- Job: keep a 4 kg battery pack from sliding endways in a delivery robot. One is needed at each end of the pack; the rear one is removed whenever the pack is changed.
- Pack: 180 mm wide, 89 mm high, lying on a steel tray. Datum: the tray's top face at the middle of the pack's end.
- Tray: two M4 nuts under its top face, 45 mm to each side and 15 mm out from the pack's end.
- Between part and pack goes a self-adhesive foam strip, 25 mm high and 3 mm thick, to be squeezed to 2 mm.
- The pack's leads leave its end 70 mm to the left and 74 mm up; keep clear of them.
- Free room beyond the pack's end: 30 mm.
- Load: braking at 1.2 m/s² on a 1 in 12 ramp, about 8 N.
- Indoors, dry. 2,000 a year.

A light push and two screws from above call for no more than an angle. I cut it from 2 mm galvanised sheet and bend it once; it needs no further coating indoors.

The upright is 130 mm wide and 58 mm high, so it passes below and beside the pack's leads. Its face stands 2 mm from the pack, which squeezes the foam by a third and takes up the pack's length tolerance. The foam sits near the top edge, its middle 43.5 mm up. There 8 N bends the upright with about 0.34 N m; over a section of 130 × 2 mm that is 4 MPa. The squeezed foam itself presses harder, perhaps with 100 N, which adds about 50 MPa, still low for this steel.

The foot is 21 mm deep and ends 23 mm from the pack, inside the 30 mm allowed. Its two 4.5 mm holes lie 13 mm from the face, so a screwdriver comes straight down past the upright.

The model, in CadQuery:

```python
"""Battery gate. An angle that presses its pad on the end of the pack; its face lies on y = 0."""

import cadquery as cq

SIDES = (-1, 1)
CLEAR = {3: 3.4, 4: 4.5, 5: 5.5, 6: 6.6}  # ISO 273 medium clearance holes


def pairs(*points):
    """Each point on the left and on the right."""
    return [(side * point[0], *point[1:]) for point in points for side in SIDES]


SHEET_T = 2
GATE_W = 130
GATE_H = 58
GATE_FOOT = 21
GATE_SCREW = (45, 13)

gate = (
    cq.Workplane("YZ")
    .moveTo(GATE_FOOT, 0)
    .lineTo(2 * SHEET_T, 0)
    .tangentArcPoint((0, 2 * SHEET_T), relative=False)
    .lineTo(0, GATE_H)
    .lineTo(SHEET_T, GATE_H)
    .lineTo(SHEET_T, 2 * SHEET_T)
    .tangentArcPoint((2 * SHEET_T, SHEET_T), relative=False)
    .lineTo(GATE_FOOT, SHEET_T)
    .close()
    .extrude(GATE_W / 2, both=True)
)
screws = cq.Workplane("XY").pushPoints(pairs(GATE_SCREW)).circle(CLEAR[4] / 2).extrude(SHEET_T)

result = gate.cut(screws)
```
